Close a fixed opening in the left side of a welded machine base, beside a door, so that nobody reaches the wiring and air lines behind it. The opening is 465 mm wide between two upright tubes and 585 high between two horizontal ones. All are 60 mm square steel tubes with 6 mm corner radii, flush on the outside. Nothing is mounted on the panel and it carries no load beyond a knock. The base is painted as one piece and stands in a dry workshop; 20 panels are needed a year.

The panel only has to fill a hole, so it is a flat rectangle of 1.5 mm DC01, 463 x 583, laser-cut and stitch welded to the uprights. Steel lets it be welded and painted with the base, which saves screws and threads. Folded flanges would add two operations and stiffen a sheet that the tubes already hold at its edges. Its outer face is set 6 mm inside the tubes' faces: there the corner radius ends and the flat begins, so the sheet's edge faces a square surface for the weld. With no fittings to carry, it has no holes.

A sheet exactly as large as the opening, with no gap, would jam wherever the welded frame comes out a little small. This one is 2 mm smaller than the opening in width and height, which leaves 1 mm on each side for the stitches to bridge.

The part in CadQuery (millimetres):

```python
"""Left panel."""

import cadquery as cq

DEPTH = 1300
TUBE = 60
INSIDE_Y = DEPTH / 2 - TUBE
FRAME_BOTTOM, FRAME_TOP = 145, 850
SILL, LINTEL = FRAME_BOTTOM + TUBE, FRAME_TOP - TUBE
SIDE_POST_Y = -95
SKIN = 1.5
SKIN_GAP = 1  # on each side, so that the sheet enters the welded frame

result = cq.Workplane("YZ", origin=(0, SKIN_GAP, SKIN_GAP)).box(
    SIDE_POST_Y - TUBE / 2 + INSIDE_Y - 2 * SKIN_GAP,
    LINTEL - SILL - 2 * SKIN_GAP,
    SKIN,
    centered=(False, False, True),
)
```
